This plate joins a take-out tool's frame to a robot and stays on the robot when the frame is changed. Datum: centre of the face that carries the frame, y along the frame's bars.

- Robot side: flange of 40 mm diameter, four M5 threads and a 5 mm dowel on a 31.5 mm circle; the wrist behind it is 95 mm across.
- Frame side: two bars 25 mm wide and 5 mm apart, with 7.5 mm slots that take M5 nuts. The right bar has 4.07 mm holes at x = 15, y = -38 and 30, in a web 7.7 to 10 mm above the datum.
- The frame must come off from behind, beside the wrist, and refit one way round.
- Air at 6 bar and vacuum cross from hoses on the right to elbows on the left, all with M5 studs 4 mm long.
- Load: 130 N sideways at 105 mm.
- 250 a year.

The plate must hold two screw patterns, one hidden by the bars and one reachable from behind. I mill it from 6061, 55 x 116 mm and 12 mm thick without its tongue, and anodise it.

The flange sits in a recess 40 mm across and 2.5 mm deep. Its screw heads sink 6 mm into the frame's side, which leaves 3.5 mm under them. The frame's screws stand at x = ±15, y = ±50, a radius of 52.2 mm, so 8.5 mm heads just pass the 95 mm wrist.

Two 4 mm pins press in at the bar's uneven hole positions. A tongue 4.8 mm wide and 6 mm high fills the gap between the bars, and a cleft marks the front.

The supplies cross in two 4.2 mm drillings at y = 22 and 37, on either side of the pin at 30. Each is tapped M5 at both ends; at 12 mm thickness the thread keeps 3.5 mm of metal above and below.

The model, in CadQuery:

```python
"""Adapter. The middle bars lie on z = 0, one each side of the tongue; the robot's flange enters from below."""

import cadquery as cq

PITCH = {4: 0.7, 5: 0.8, 6: 1.0, 10: 1.5}
CLEAR = {4: 4.5, 5: 5.5}
PORT = 5  # all air and vacuum ports are M5 to ISO 16030, for studs 4 long
PORT_TAP = 6.5
PROFILE = 25
MIDDLE_GAP = 5
MIDDLE_X = (MIDDLE_GAP + PROFILE) / 2
ADAPTER_W, ADAPTER_L, ADAPTER_T, ADAPTER_R = 55, 116, 12, 4
TONGUE_W, TONGUE_H, TONGUE_L, CLEFT_W = MIDDLE_GAP - 0.2, 6, 62, 12  # the cleft ahead of the tongue marks the front
ADAPTER_SCREW_Y, COUNTERBORE_D, COUNTERBORE = 50, 10, 6
FLANGE_D = 40
FLANGE_DEPTH = 2.5
FLANGE_PCD = 31.5
DOWEL_D = 5
LOCATOR_D = 4
LOCATOR_Y = (-38, 30)
SUPPLY_Y = (22, 37)  # air and vacuum cross the plate, from the robot's hoses on the right to the tool's elbows on the left
PIN_PRESS = 0.02
CLEFT_Y = -(TONGUE_L + CLEFT_W) / 2 - 0.5  # the middle of its round end
SUPPLY_PORTS = [[cq.Plane((way * ADAPTER_W / 2, y, -ADAPTER_T / 2), (0, 0, 1), (way, 0, 0)) for way in (-1, 1)] for y in SUPPLY_Y]

top = cq.Workplane("XY")
bottom = cq.Workplane("YX", origin=(0, 0, -ADAPTER_T))

cleft = top.center(0, CLEFT_Y - ADAPTER_L / 2).slot2D(ADAPTER_L + CLEFT_W, CLEFT_W, 90).extrude(-ADAPTER_T)
tongue = (
    cq.Workplane("XY")
    .box(TONGUE_W, TONGUE_L, TONGUE_H, centered=(True, True, False))
    .edges("|Y and >Z")
    .chamfer(0.4)
)

plate = (
    cq.Workplane("XY")
    .rect(ADAPTER_W, ADAPTER_L)
    .extrude(-ADAPTER_T)
    .edges("|Z")
    .fillet(ADAPTER_R)
    .cut(cleft)
    .union(tongue)
    .copyWorkplane(top)
    .polarArray(FLANGE_PCD / 2, 45, 360, 4)
    .cboreHole(CLEAR[5], COUNTERBORE_D, COUNTERBORE)
    .copyWorkplane(bottom)
    .hole(FLANGE_D, FLANGE_DEPTH)
    .faces("<Z")
    .edges(cq.selectors.RadiusNthSelector(-1))
    .chamfer(0.4)
    .copyWorkplane(bottom)
    .rarray(2 * ADAPTER_SCREW_Y, 2 * MIDDLE_X, 2, 2)
    .cboreHole(CLEAR[5], COUNTERBORE_D, COUNTERBORE)
    .copyWorkplane(top)
    .pushPoints([(FLANGE_PCD / 2, 0)])
    .cskHole(DOWEL_D - PIN_PRESS, DOWEL_D + 0.6, 90)
    .copyWorkplane(top)
    .pushPoints([(MIDDLE_X, y) for y in LOCATOR_Y])
    .cskHole(LOCATOR_D - PIN_PRESS, LOCATOR_D + 0.6, 90)
)

for pair in SUPPLY_PORTS:
    for at in pair:
        plate = plate.cut(cq.Workplane(at).circle((PORT - PITCH[PORT]) / 2).extrude(-(ADAPTER_W / 2 + 1)))
        plate = plate.cut(cq.Workplane(at).circle(PORT / 2).extrude(-PORT_TAP))

result = plate
```
